Inside a robot's wrist, a shaft takes a belt's drive from the right side to a mitre gear in the middle, where it turns a second gear at right angles. Zero is the point where both gear axes cross; distances run to the right. The mitre gear has an 8 mm bore and must have its back at 18.5 mm, with a set screw at 15 mm. The mating gear's teeth come within 6.6 mm of this shaft's axis. A 688 bearing (8 mm bore) lies from 42 to 47 mm and takes thrust to the right; a 684 (4 mm bore) lies from −18.1 to −14.1 mm. The pulley, 8 mm bore, fills 48.5 to 56.5 mm, with its set screw in the middle. It carries 0.16 N m at 1,750 rpm in both directions. We need 120 shafts a year.

With a bearing only at 42 mm the mitre gear would hang more than 23 mm beyond it, and its mesh would open under load. So the shaft passes the crossing point and runs in the small 684 on the far side. At 8 mm it clears the mating gear's teeth by 2.6 mm.

The gear slides on from the thin end and stops against a 10 mm collar at 18.5 mm, which fixes its mounting distance. The collar runs on to 42 mm and bears on the 688's inner ring, so the gear's thrust goes straight into that bearing. At the other end a 5.5 mm shoulder stops the 684 without touching its outer ring.

I turn it from C45 and grind the seats to 4.004 and 8.009 mm for a light press. Flats 0.5 mm deep and 5 mm long take both set screws. At 0.16 N m a screw on a 3.5 mm radius holds 46 N, so keys aren't needed.

The part in CadQuery (millimetres):

```python
"""Cross shaft."""

import cadquery as cq

LEAD_IN = 0.3
JOURNAL = {4: 4.004, 8: 8.009}  # m5 seats of the miniature bearings
FLAT = 0.5
MITRE_BACK = 18.5
MITRE_SCREW = 15

START = -18.1
CROSS_SHAFT = [(JOURNAL[4], -14.1), (5.5, -10), (8, MITRE_BACK), (10, 42), (JOURNAL[8], 56.5)]  # steps (diameter, up to z)
FLAT_LENGTH = 5
FLATS = [(8, MITRE_SCREW), (8, 52.5)]  # flats: (diameter, middle)


def stepped(start, steps):
    """The outside of a turned section, each outer corner with its lead-in."""
    points = []
    for k, (d, end) in enumerate(steps):
        begin, r = steps[k - 1][1] if k else start, d / 2
        first = k == 0 or d - steps[k - 1][0] > 2 * LEAD_IN
        last = k == len(steps) - 1 or d - steps[k + 1][0] > 2 * LEAD_IN
        points += [(r - LEAD_IN, begin), (r, begin + LEAD_IN)] if first else [(r, begin)]
        points += [(r, end - LEAD_IN), (r - LEAD_IN, end)] if last else [(r, end)]
    return points


result = (
    cq.Workplane("XZ")
    .polyline([(0, START), *stepped(START, CROSS_SHAFT), (0, CROSS_SHAFT[-1][1])])
    .close()
    .revolve(360, (0, 0), (0, 1))
)

for d, middle in FLATS:
    result = result.cut(
        cq.Workplane("XY", origin=(d / 2 - FLAT, 0, middle))
        .box(2, d, FLAT_LENGTH, centered=(False, True, True))
    )
```
